Part: back of a box that holds a USB charger, 20,000 a year.

Take x from the middle and heights from the box's underside. The wall stands on the floor's edge at 3 mm; the floor inside is at 9 mm. At each end it enters a side wall's rebate, 6 mm long and 2 mm deep, and the rebates' bottoms are 242 mm apart. Two partitions, 6 mm thick with tops at 48 mm, meet it at x = ±70 and reach 1.8 mm past its inner face. A lid rests on the top at 57 mm and may bring up to 50 N. Above this wall a 6 mm board, 160 mm high, stands upright on the lid, glued and screwed to it across the box's full width.

The charger's cord goes out here. Its mains plug, 22 x 15 mm in cross-section, must be fed through from inside with the charger already wired. The 40 W charger also needs air from low down, over as much width as the partitions allow. The owner's fingers and the cord touch the edges.

A wall that must fill a 6 mm rebate and still pass a plug suits a flat routed board: 6 mm laminated bamboo, 242 mm long, from 3 to 57 mm high.

The opening is 120 mm wide and reaches up to 32 mm, which leaves 23 mm clear above the floor for the 15 mm high plug. It runs out through the wall's lower edge, so air enters at floor level. At 120 mm wide it leaves about 7 mm of wood beside each partition groove.

Above it a strip 25 mm high carries the lid. If all 50 N stood at mid-span, the stress would be 50 x 120 / 4 / 625 mm³ = 2.4 MPa. That acts across the upright strips, where bamboo bears little, so the tall upright on the lid has to bridge the opening.

The partition grooves are 6.2 mm wide and 2 mm deep, with round upper ends above the partitions' tops. The opening's corners have a 5 mm radius, and the edges that cord and fingers touch are rounded by 1 mm.

The part in FreeCAD (millimetres):

```python
"""Rear wall."""

import FreeCAD as App
import Part
from FreeCAD import Vector

BOARD = 6  # sanded to thickness within 0.1
EASE = 1  # radius on free edges; sawn ends are only broken, and drawn sharp
PLAY = 0.2  # in the partition grooves
HOUSING = 2  # depth of grooves and corner rebates
WIDTH = 250
BAND = 3  # the floor's edge that shows under the walls
WALL_TOP = 57
MOUTH_R = 5
CORD_W, CORD_TOP = 120, 32  # cutout for the supply cord
PARTITION_X, PARTITION_TOP = 70, 48
INSIDE_W = WIDTH - 2 * BOARD
END_WALL_L = INSIDE_W + 2 * HOUSING


def eased_board(outline, above, within=WIDTH):
    """An upright board about y = 0. Its free edges, above a height and within a reach of the middle, are rounded."""
    edges = []
    for edge in outline.Edges:
        c = edge.CenterOfMass
        if abs(c.y) > BOARD / 4 and c.z > above and abs(c.x) < within:
            edges.append(edge)
    return outline.makeFillet(EASE, edges)


def partition_grooves():
    r = (BOARD + PLAY) / 2
    y = BOARD / 2
    grooves = []
    for x in (-PARTITION_X, PARTITION_X):
        left, right = Vector(x - r, y, PARTITION_TOP), Vector(x + r, y, PARTITION_TOP)
        arc = Part.Arc(left, Vector(x, y, PARTITION_TOP + r), right).toShape()
        sides = Part.makePolygon([right, Vector(x + r, y, 0), Vector(x - r, y, 0), left])
        profile = Part.Face(Part.Wire([arc] + sides.Edges))
        grooves.append(profile.extrude(Vector(0, -HOUSING, 0)))
    return grooves


def rear_outline():
    cutout = Part.makeBox(CORD_W, 2 * BOARD, CORD_TOP, Vector(-CORD_W / 2, -BOARD, 0))
    corners = [
        e for e in cutout.Edges
        if abs(e.CenterOfMass.y) < BOARD / 2 and e.CenterOfMass.z > CORD_TOP / 2
    ]
    cutout = cutout.makeFillet(MOUTH_R, corners)
    wall = Part.makeBox(
        END_WALL_L, BOARD, WALL_TOP - BAND, Vector(-END_WALL_L / 2, -BOARD / 2, BAND)
    )
    return wall.cut(cutout)


board = eased_board(rear_outline(), BOARD, INSIDE_W / 2)
housings = partition_grooves()

result = board.cut(housings)
Part.show(result)
```
